- Upper half of a drone's motor pod; carries the motor on the arm. 1,800 a year.
- Datum: rotor axis meets arm axis; x outward, z up.
- Arm: 40 mm tube ending at x = -50, with a 2.55 mm locating hole on top at x = -78. Leads leave it through a 13 mm grommet.
- Motor carrier: flange 48 mm on z = 10.5, spigot 29 mm reaching down to z = 9, four M4 on radius 19.5.
- Turning above: magnet ring 89 mm, z = 15 to 42.5; cap 96 mm from z = 42.5 and 100 mm from z = 45.5.
- Speed controller below: top z = 4, M3 at (-8, ±34). Three phase leads and cooling air pass upward.
- Lower pod half: M3 at (-91 and -63, ±26.2), and on radius 38 at ±40°.
- Load: 150 N up, 6 N m about the rotor axis.
- Outdoors, vented.

A wall, a floor, a tube clamp and thirteen screw points in one piece, 1,800 times a year: that is a die casting, in A380. Its shape draws along z, so the die needs no slides.

The arm tube lies in a half-round bed from x = -103 to the pod. Thrust turns the pod about the middle of that clamp with 150 N x 77 mm = 11.6 N m, and four ears close to the tube hold it. The clamp's face stays 0.5 mm above the arm axis, so the screws squeeze the tube before the halves meet. A tapped boss over the locating hole takes a dog-point screw that sets the pod upright.

The floor is 2.2 mm thick, with the controller's room below and the motor's well above. Six tapered openings of 19 mm on radius 33 let air and phase leads through. The wall tapers to 1.4 mm at z = 41, clear of the cap, and keeps nearly 3 mm from the magnet ring. Only the spigot's seat is bored, to 29.1 mm.

CAD program (CadQuery, mm):

```python
"""Motor mount."""

from math import cos, radians, sin, tan
import cadquery as cq

UP, DOWN = (0, 0, 1), (0, 0, -1)
BOTH = (1, -1)
M3_CLEAR, M4_CLEAR = 3.4, 4.5
SLIP = 0.1  # the motor spigot's play in its seat


def polar(r, angle):
    return r * cos(radians(angle)), r * sin(radians(angle))


def slope(angle):
    return tan(radians(angle))


TUBE_D = 40
DOG_THREAD = 6
POD_R = 50
POD_TOP = 41
FLOOR_UNDER, FLOOR_TOP = 8.3, 10.5
CLAMP_FROM, CLAMP_R, CLAMP_GAP = -103, 23, 0.5
CLAMP_BAND_R, CLAMP_BAND_L = 24, 5
POD_SCREW_X, POD_BOSS_Z = -78, 26.5
POD_HOLE = 13
EARS, EAR_H = [(x, s * 26.2) for x in (-91, -63) for s in BOTH], 9
NOSE_SCREWS = [polar(38, s * 40) for s in BOTH]
MOTOR_SCREWS = [polar(19.5, a) for a in (45, 135, 225, 315)]
ESC_SCREWS = [(-8, s * 34) for s in BOTH]
ESC_TOP = 4
PHASE_R = 33
SPIGOT_D = 29


def rod(x, d, length):
    """A round bar along the arm, from x."""
    return cq.Workplane("YZ", origin=(x, 0, 0)).circle(d / 2).extrude(length)


def taper(points, z, along, d, length, draft):
    """Round bosses or core pins that narrow from d by their draft."""
    pin = cq.Solid.makeCone(d / 2, d / 2 - length * slope(draft), length, cq.Vector(0, 0, 0), cq.Vector(*along))
    return cq.Workplane("XY", origin=(0, 0, z)).pushPoints(points).eachpoint(lambda loc: pin.moved(loc))


def bores(points, z, d, depth):
    """Straight bores that go up from z."""
    return cq.Workplane("XY", origin=(0, 0, z)).pushPoints(points).circle(d / 2).extrude(depth)


def turned(profile, axis="Z"):
    """A round piece from its (radius, z) or (x, radius) corners."""
    plane, axis_end = ("XZ", (0, 1, 0)) if axis == "Z" else ("XY", (1, 0, 0))
    return cq.Workplane(plane).polyline(profile).close().revolve(360, (0, 0, 0), axis_end)


def half_clamp(side):
    """Half of the tube clamp with its four ears, above (1) or below (-1) the arm's axis."""
    split_face = cq.Plane(origin=(0, 0, side * CLAMP_GAP), xDir=(1, 0, 0), normal=(0, 0, side))
    band = turned([(0, 0), (0, CLAMP_BAND_R), (CLAMP_BAND_L, CLAMP_BAND_R), (CLAMP_BAND_L + 2, CLAMP_BAND_R - 2), (CLAMP_BAND_L + 2, 0)], "X")
    half = cq.Workplane(split_face).rect(-2 * CLAMP_FROM, 80).extrude(30, taper=2)
    ears = (
        cq.Workplane(split_face)
        .pushPoints([(x, 0) for x, y in EARS if y > 0])
        .slot2D(2 * EARS[0][1] + 8.5, 8.5, 90)
        .extrude(EAR_H - CLAMP_GAP, taper=3)
    )
    return (
        rod(CLAMP_FROM, 2 * CLAMP_R, 70)
        .union(band.translate((CLAMP_FROM, 0, 0)))
        .intersect(half)
        .union(ears)
    )


def tube_seat(side):
    """The bed of the 40 mm arm tube, and the way of its leads into the pod."""
    end_face = cq.Plane(origin=(-POD_R + 1, 0, 0), xDir=(0, 1, 0), normal=(-1, 0, -side * slope(2.5)))
    return (
        rod(CLAMP_FROM - 5, TUBE_D, 70)
        .intersect(cq.Workplane(end_face).rect(100, 100).extrude(100))
        .union(rod(-POD_R - 5, POD_HOLE, 15))
    )


mount = (
    turned([(0, 0), (POD_R + 1, 0), (POD_R + 1, 1.5), (POD_R + 0.8, 4), (POD_R + 0.2, 5), (POD_R - 0.4, POD_TOP), (0, POD_TOP)])
    .union(half_clamp(1))
    .union(taper([(POD_SCREW_X, 0)], EAR_H, UP, 10.5, POD_BOSS_Z - EAR_H, 3))
    # The motor's well above the floor, the controller's room under it
    .cut(turned([(0, FLOOR_TOP), (46.3, FLOOR_TOP), (47.3, FLOOR_TOP + 1), (48.2, POD_TOP), (0, POD_TOP)]))
    .cut(turned([(0, 0), (48.3, 0), (47.7, FLOOR_UNDER - 1), (46.7, FLOOR_UNDER), (0, FLOOR_UNDER)]))
    .cut(tube_seat(1))
    .union(taper(NOSE_SCREWS, FLOOR_UNDER, DOWN, 7.6, FLOOR_UNDER, 3))
    .union(taper(ESC_SCREWS, FLOOR_UNDER, DOWN, 7.4, FLOOR_UNDER - ESC_TOP, 4))
    .cut(taper([polar(PHASE_R, a) for a in (0, 65, 135, 180, 225, 295)], FLOOR_TOP, DOWN, 19, 3, 7))
    .cut(bores([(0, 0)], FLOOR_TOP - 3, SPIGOT_D + SLIP, 3))
    .cut(bores([(POD_SCREW_X, 0)], POD_BOSS_Z - DOG_THREAD - 1, 4, DOG_THREAD + 1))
    .cut(bores(EARS, 0, M3_CLEAR, EAR_H))
    .cut(bores(MOTOR_SCREWS, FLOOR_UNDER, M4_CLEAR, 3))
    .cut(bores(NOSE_SCREWS, 0, 3, FLOOR_TOP))
    .cut(bores(ESC_SCREWS, ESC_TOP, 3, FLOOR_TOP - ESC_TOP))
)

result = mount
```
